Two of these run lengthwise through the trunk of an animatronic dinosaur and carry its neck and tail; 60 are needed a year. Measured from the centre of the front cross beam, each rests on that beam and on a second one 650 mm behind, both 40 mm wide. It takes a 130 mm long bearing pad on top, centred 90 mm ahead, and the tail's mounting plate underneath, from 832 to 1,015 mm behind. The neck puts 150 N on each pad and the tail about 40 N on each rear end. A spring mast 280 mm behind the datum adds a moment of up to 90 N m to each rail. It sits inside a foam hide that can get damp.

The pad's front edge lies 155 mm ahead of the datum and the tail plate's seat ends 1,015 mm behind it, so one straight piece of 1,170 mm serves every neighbour without a joint.

The mast's moment governs. Between the two beams at most 370/650 of it appears as bending: 0.57 × 90 = 51 N m. Neck and tail, hanging out past the beams, add about 14 N m. Square tube of 30 × 30 × 2 mm, with its rounded corners, has a section modulus of 1,865 mm³, which gives 35 MPa against a yield of 235 MPa.

I choose square tube over round because pads, plates and ties then meet flat faces and are welded without fitting. Both ends are sawn square and there are no holes, so the saw is the only machine it needs. S235 welds easily, and primer after welding protects the outside from damp.

The part in build123d (millimetres):

```python
"""Trunk rail, drawn along z toward the tail.

z = 0 is its front end, 155 mm ahead of the front cross beam's centre.
RAIL_FRONT and RAIL_REAR count from a point 290 mm behind that centre.
"""

from build123d import *

TUBE = 30
WALL = 2
RAIL_FRONT = -445
RAIL_REAR = 725
CABLE_HOLE = 24
UP = (Align.CENTER, Align.CENTER, Align.MIN)
size = TUBE
wall = WALL
length = RAIL_REAR - RAIL_FRONT
start = 0
end = 0
holes = ()

with BuildPart() as piece:
    with BuildSketch(Plane.XY.offset(-size)):
        RectangleRounded(size, size, 1.5 * wall)
        RectangleRounded(size - 2 * wall, size - 2 * wall, 0.5 * wall, mode=Mode.SUBTRACT)
    extrude(amount=length + 2 * size)
    split(bisect_by=Plane(Rot(start, 0, 0)))
    split(bisect_by=Plane(Pos(0, 0, length) * Rot(end, 0, 0)), keep=Keep.BOTTOM)
    for z, side in holes:
        with Locations(Pos(0, 0, z) * Rot(-90 * side, 0, 0)):
            Cylinder(CABLE_HOLE / 2, size, align=UP, mode=Mode.SUBTRACT)

result = piece.part
```
